The toothed pulleys of a track robot have no flange on their outer side, so that the belt can be slid on. Something must then close the open side and keep the belt from walking off. Measure from the pulley's open face.

- The pulley's rim lies between radii of 39 and 47 mm. Sixteen grooves of 4.5 mm radius are cut into it, centred at 47 mm. Four M3 threads at 42 mm radius lie midway between grooves, 90° apart.
- The belt's edge lies 0.5 mm below the face. Its inside is at 47 mm radius and its back at 50.5 mm; the back must stay free to touch the ground.
- A plate passes 3.24 mm above the face, turning at another speed. A hub inside sweeps 31.1 mm radius.
- Side push from the belt: up to 250 N.
- Wet and gritty. 120 a year.

All it has to be is a flat ring that can come off, so I cut it from 5052 sheet by laser. That alloy stands the wet well.

The outside is 100 mm across. It covers 3 mm of the belt's 3.5 mm thick edge and stays 0.5 mm below the belt's back, so it never meets the floor. The bore is 73 mm, which clears the turning hub by 5.4 mm all round.

The room above settles the thickness. At 2.66 mm it leaves 0.58 mm to the passing plate, so no screw head may stand up. The four M3 screws are countersunk: the cone takes 1.66 mm, and 1 mm of straight hole remains under it. Thinner sheet would eat into that millimetre.

The push of 250 N is outward, so the four screws hold the disc, not the rim. Spread along the belt's edge, it bends the disc only slightly. The holes are drilled and countersunk in a jig after cutting.

The part in build123d (millimetres):

```python
"""Pulley disc."""

import math
from functools import cache
from build123d import *

CLEAR = {2.5: 2.9, 3: 3.4, 4: 4.5, 5: 5.5, 6: 6.6, 8: 9}  # ISO 273
FLANGE_R = 50
GROOVES = 16
RECESS_R = 39
DISC_T, DISC_SCREW_R = 2.66, 42


def polar(centre, r, angle):
    return centre[0] + r * math.cos(math.radians(angle)), centre[1] + r * math.sin(math.radians(angle))


def ring_of(r, count, start=0, centre=(0, 0)):
    return [polar(centre, r, start + 360 * k / count) for k in range(count)]


DISC_SCREWS = ring_of(DISC_SCREW_R, 4, 180 / GROOVES)
UP = (0, 0, 1)


def discs(d, points=((0, 0),)):
    with BuildSketch() as sketch:
        with Locations(*points):
            Circle(d / 2)
    return sketch.sketch


def less(face, *holes):
    with BuildSketch() as sketch:
        add(face)
        for hole in holes:
            add(hole, mode=Mode.SUBTRACT)
    return sketch.sketch


def section(*points):
    """Half a round piece, for revolving: corners (r, z), or (r, z, chamfer)."""
    line = []
    for before, (r, z, *cut), after in zip([points[-1], *points], points, [*points[1:], points[0]]):
        here = Vector(r, z)
        line += [here + (Vector(*p[:2]) - here).normalized() * cut[0] for p in (before, after)] if cut else [here]
    with BuildSketch(Plane.XZ) as sketch:
        Polygon(*line, align=None)
    return sketch.sketch


def pad(sketch, z0, z1, on=Plane.XY, mode=Mode.ADD):
    extrude(on.offset(z0) * sketch, amount=z1 - z0, dir=on.z_dir, mode=mode)


def facing(point, way=UP):
    return Plane(origin=point, z_dir=way).location


def level(points, z, way=UP):
    """Places at points (x, y) on a face at height z that looks along way."""
    return [facing((x, y, z), way) for x, y in points]


def drill(hole, places):
    add([place * hole for place in places], mode=Mode.SUBTRACT)


@cache
def hole_of(*profile):
    with BuildPart() as hole:
        revolve(section((0, 0), *profile), Axis.Z)
    return hole.part


def sunk(size, depth, below=0):
    """For an ISO 10642 screw."""
    head, r = 1.12 * size + below, CLEAR[size] / 2
    return hole_of((head, 0), (r, r - head), (r, -depth), (0, -depth))


@cache
def make_pulley_disc():
    with BuildPart() as part:
        pad(less(discs(2 * FLANGE_R), discs(2 * RECESS_R - 5)), 0, DISC_T)
        drill(sunk(3, DISC_T), level(DISC_SCREWS, DISC_T))
    return part.part


result = make_pulley_disc()
```
